A robot's elbow housing has a hatch behind which its cables are plugged together. Design the cover. All cables enter through it, so it must come off with them attached.

From the hatch's centre, x to the rear and y down: the opening is 190 × 80 mm, with a flat rim 14 mm wide round it. Six M5 threads are at x = −75, 0 and 75, y = ±47.

The conduit's flange, 50 wide and 76 high, is centred at (−70, 0). Its sleeve is Ø40, and its two M5 screws are at y = ±30. Before the conduit is closed, plugs up to 28 mm across pass through the same hole.

Inside, a bracket with the sockets hangs on the flange's screws and on an M5 earth screw at (0, 24). The conduit tugs as the arm moves. Dust and splashes must stay out. Quantity: 300 a year.

The cover closes a hatch and also anchors the conduit and the socket bracket. Steel suits both jobs: 3 mm DC01 stays flat on its sealant between six screws, and it takes the earth thread directly. It is laser cut, tumbled and painted. The earth thread is tapped only after painting, since paint in it could cut the cover off from earth.

It measures 216 × 106 mm, just inside the rim's edge all round, so small errors in the casting don't leave it overhanging.

The cable hole is 42 mm. It takes the flange's 40 mm sleeve and passes the 28 mm plugs one at a time. The flange's screws go right through cover and bracket, so the tug of the conduit goes into these two and not into the plugs. The flange's end at y = 38 stays 4 mm clear of the cover screws' heads. The earth hole is tapped M5, which gives nearly four threads in the sheet.

The part in FreeCAD (millimetres):

```python
"""Hatch cover."""

import FreeCAD as App
import Part
from FreeCAD import Vector

SHEET = 3
CLEARANCE = {3: 3.4, 4: 4.5, 5: 5.5, 6: 6.6, 8: 9, 16: 18}


def grid(xs, ys):
    return tuple((x, y) for x in xs for y in ys)


class Bolts:
    """A set of screws: thread, and their places on the joint face."""

    def __init__(self, d, spots):
        self.d = d
        self.spots = spots


HOSE_HOLE = 42
HOSE_BOLTS = Bolts(5, grid((0,), (-30, 30)))
HATCH = (190, 80)
HATCH_RIM = 14
HATCH_BOLTS, HATCH_INLET = Bolts(5, grid((-75, 0, 75), (-47, 47))), (-70, 0)
HATCH_EARTH_AT = (70, -24)
HATCH_STUD = (HATCH_INLET[0] + HATCH_EARTH_AT[0], HATCH_INLET[1] - HATCH_EARTH_AT[1])  # as it lies on the cover
EARTH_STUD = (5, 12)


def rounded(size, radius, thickness):
    length, width = size
    plate = Part.makeBox(length, width, thickness, Vector(-length / 2, -width / 2, 0))
    corners = [e for e in plate.Edges if e.BoundBox.ZLength > thickness / 2]
    return plate.makeFillet(radius, corners)


def sheet(size, radius, thickness, *holes):
    """A flat piece; holes are (diameter, places)."""
    drills = [Part.makeCylinder(d / 2, thickness + 2, Vector(x, y, -1))
              for d, spots in holes for x, y in spots]
    return rounded(size, radius, thickness).cut(drills)


def holes_for(bolts):
    return CLEARANCE[bolts.d] + 0.3, bolts.spots


flange = Bolts(HOSE_BOLTS.d, [(HATCH_INLET[0] + x, HATCH_INLET[1] + y) for x, y in HOSE_BOLTS.spots])

result = sheet([side + 2 * HATCH_RIM - 2 for side in HATCH], 20, SHEET,
               holes_for(HATCH_BOLTS), holes_for(flange), (HOSE_HOLE, [HATCH_INLET]),
               (EARTH_STUD[0], [HATCH_STUD]))
Part.show(result)
```
